- Covers the slot between the top of a robot's drive box and its door, so that dust and drips don't fall in.
- Datum: the box's upper corner at its open front and near side; x out of the front, y along the front, z up. The box is 330 mm long in y.
- Door panel: 2 mm thick, inner face at x +10, top edge at z -3.
- The door's side flange covers the near side from x -24, with its outer face at y -2. A like flange covers the far side, with its outer face at y 332. The door pulls off along x and must still do so.
- A door screw sits on the near side at x -13, z -140, with a 9.5 mm head.
- Stays on the box when the door is off.
- 150 a year, indoors.

The slot is 10 mm wide and lies on top, where dust settles. A bent strip can bridge it and stay out of the door's way.

I use 2 mm 5052 aluminium, which bends without cracking at a 2 mm inside radius and doesn't rust. The laser cuts the blank, and one bend finishes it. The top leaf lies on the box from x -95 and reaches out to x +17, over the slot. The door's top edge is 3 mm below it, so the door slides out underneath.

If the top leaf ended at x +10 and y 330, flush with the inside of the door, water off its edges could run down in there. So both leaves reach to x +17 and the top leaf to y 335, which is 5 mm and 3 mm past the door's outer faces, and drips fall outside.

The second leaf hangs down the near side, over the door's flange, and closes the corner. Its lower edge slants from z -20 at the back to z -90 at the front and stays well above the door screw. With its inner face at y -2, this leaf would lie right on the door's flange, and the door would scrape along it. So its inner face is at y -3 and its outer face at y -5, which gives the door 1 mm of play.

The trim is glued to the top of the box. That needs no holes above the electronics, and the wide leaf gives plenty of bond.

The model, in FreeCAD:

```python
"""Drive box trim, drawn in the machine's coordinates: the brief's datum lies at (555, 800, 2680), with the same axes."""

import FreeCAD as App
import Part
from FreeCAD import Vector
import math

SKIN = 2  # guard and cabinet sheet
DRIVE_BOX = (275, 555, 800, 1130, 2150, 2680)

_, x1, y0, y1, _, z1 = DRIVE_BOX
y = y0 - 2 * SKIN - 1  # 1 mm of play beside the door's flange
front, far = x1 + 17, y1 + 5  # past the door's outer faces, so that drips fall outside
back, top = x1 - 95, z1 + SKIN

# Section of the bent sheet, inside radius equal to its thickness
r = SKIN
bend_y, bend_z = y + r + SKIN, top - r - SKIN


def bend_point(radius, degrees):
    """Point of the section on a circle about the bend's axis, from +y towards +z."""
    a = math.radians(degrees)
    return Vector(back, bend_y + radius * math.cos(a), bend_z + radius * math.sin(a))


p1 = Vector(back, y, z1 - 90)
p2 = Vector(back, y, bend_z)
p3 = Vector(back, bend_y, top)
p4 = Vector(back, far, top)
p5 = Vector(back, far, z1)
p6 = Vector(back, bend_y, z1)
p7 = Vector(back, y + SKIN, bend_z)
p8 = Vector(back, y + SKIN, z1 - 90)

section = Part.Wire([
    Part.LineSegment(p1, p2).toShape(),
    Part.Arc(p2, bend_point(r + SKIN, 135), p3).toShape(),
    Part.LineSegment(p3, p4).toShape(),
    Part.LineSegment(p4, p5).toShape(),
    Part.LineSegment(p5, p6).toShape(),
    Part.Arc(p6, bend_point(r, 135), p7).toShape(),
    Part.LineSegment(p7, p8).toShape(),
    Part.LineSegment(p8, p1).toShape(),
])
sheet = Part.Face(section).extrude(Vector(front - back, 0, 0))

# Sloping lower edge of the flange
below = Part.Face(Part.makePolygon([
    Vector(back, y - 1, z1 - 20),
    Vector(front, y - 1, z1 - 90),
    Vector(front, y - 1, z1 - 100),
    Vector(back, y - 1, z1 - 100),
    Vector(back, y - 1, z1 - 20),
])).extrude(Vector(0, SKIN + 2, 0))

result = sheet.cut(below).removeSplitter()
Part.show(result)
```
